The rear of a camera pod needs a removable end that seals the tube and gives access to a plug inside. Datum: the tube's axis and its rear end face.

- Tube: 92 mm across with flats at ±41; wall 2.5 mm, one flat 7 mm thick: the one at −41 in one pod, at +41 in the other. The same cap serves both.
- A 2 mm rubber ring, squeezed to 1.6, lies on the end face.
- Two tie rods with M3 threads, at (29, −22) and (−29, 22), end 2.4 mm inside the tube. Drawing the cap against them sets the squeeze.
- The pod tilts about a cross axis 78.4 mm ahead of the end face. Nothing may reach further than 110 mm from that axis.
- People brush past, so no sharp edges or proud screw heads.
- White, to match the tube. 80 a year.

At 80 a year a casting tool isn't worth having, so the cap is milled from 6061 plate and powder-coated white.

The outer part is 12 mm deep and matches the tube's outline. Its rounded rear corner reaches 101 mm from the tilt axis, inside the 110 allowed. The rear edge has a 6 mm round, which begins just outside the countersunk screw heads, so they lie flush on flat metal.

A 4 mm spigot enters the tube with 0.2 mm of play, and 4.7 mm at the thin flat: both its flats are set in for the thick one, so the cap fits either pod. Past the 1.6 mm gasket it reaches 2.4 mm inside, exactly where the rods end, so the cap stops on them and can't over-squeeze the ring.

The inside is milled out to a 3 mm floor, which saves weight and gives the cable room. A 10 mm boss stays round each screw, and takes the clamping force straight to the rod.

The ring doesn't seal the screws: their 3.4 mm holes lie inside it, and dry heads would let water past into the tube. So each head is bedded in neutral-cure silicone, which doesn't attack the aluminium, and the excess is wiped off flush. Whenever the cap has been off, the old silicone is cleaned away and fresh put on, and the pod is kept dry for a day while it cures.

CAD program (FreeCAD, mm):

```python
"""Pod cap. z = 0 is the outside; the spigot points along +z."""

import math

import FreeCAD as App
import Part
from FreeCAD import Vector

THICK = 3
POD_W = 82
POD_D = 92
POD_WALL = 2.5
POD_PAD = 7
CAP_DEPTH = 12
SPIGOT = 4
TIE_RODS = [(29, -22), (-29, 22)]
CAP_ROUND = 6
CLEAR = {1.6: 1.8, 3: 3.4, 4: 4.5, 5: 5.5, 6: 6.6, 8: 9}  # ISO 273 medium


def countersink(places, d, depth):
    """For ISO 10642 heads."""
    tools = []
    for p in places:
        tools.append(Part.makeCylinder(CLEAR[d] / 2, depth, p))
        tools.append(Part.makeCone(1.12 * d, d / 2, 0.62 * d, p))
    return tools


def pod_section(inset=0, flat=0):
    """A circle with two flats."""
    r = POD_D / 2 - inset
    x = POD_W / 2 - flat
    y = math.sqrt(r**2 - x**2)
    return Part.Face(Part.Wire([
        Part.LineSegment(Vector(x, -y, 0), Vector(x, y, 0)).toShape(),
        Part.Arc(Vector(x, y, 0), Vector(0, r, 0), Vector(-x, y, 0)).toShape(),
        Part.LineSegment(Vector(-x, y, 0), Vector(-x, -y, 0)).toShape(),
        Part.Arc(Vector(-x, -y, 0), Vector(0, -r, 0), Vector(x, -y, 0)).toShape(),
    ]))


def pod_spigot(play=0.2):
    return pod_section(POD_WALL + play, POD_PAD + play)


def pocket_section(play=2.5, boss=5, rounding=5.5):
    """The inside of the spigot, clear of the tie rods, with rounded corners."""
    # The centre line of the rounding, then offset outwards
    r = POD_D / 2 - POD_WALL - play - rounding
    x = POD_W / 2 - POD_PAD - play - rounding
    around = boss + rounding
    rod = Vector(*TIE_RODS[0])
    reach = rod.Length
    angle = math.atan2(rod.y, rod.x) - math.acos((r**2 + reach**2 - around**2) / (2 * r * reach))

    a = Vector(x, rod.y + math.sqrt(around**2 - (x - rod.x)**2), 0)
    near = rod * (1 - around / reach)
    b = Vector(r * math.cos(angle), r * math.sin(angle), 0)
    low = Vector(0, -r, 0)
    c = Vector(-x, -math.sqrt(r**2 - x**2), 0)

    edges = []
    for side in (1, -1):  # the second half is the first, turned by 180 degrees
        edges.append(Part.Arc(a * side, near * side, b * side).toShape())
        edges.append(Part.Arc(b * side, low * side, c * side).toShape())
        edges.append(Part.LineSegment(c * side, a * -side).toShape())
    return Part.Face(Part.Wire(edges)).makeOffset2D(rounding)


cap = pod_section().extrude(Vector(0, 0, CAP_DEPTH))
cap = cap.makeFillet(CAP_ROUND, [e for e in cap.Edges if e.BoundBox.ZMax < 0.01])

spigot = pod_spigot().extrude(Vector(0, 0, SPIGOT))
spigot.translate(Vector(0, 0, CAP_DEPTH))
cap = cap.fuse(spigot).removeSplitter()

pocket = pocket_section().extrude(Vector(0, 0, CAP_DEPTH + SPIGOT))
pocket.translate(Vector(0, 0, THICK))
cap = cap.cut(pocket)

rods = [Vector(*p) for p in TIE_RODS]
for tool in countersink(rods, 3, CAP_DEPTH + SPIGOT):  # inside the gasket: the heads are bedded in silicone
    cap = cap.cut(tool)

result = cap.removeSplitter()
Part.show(result)
```
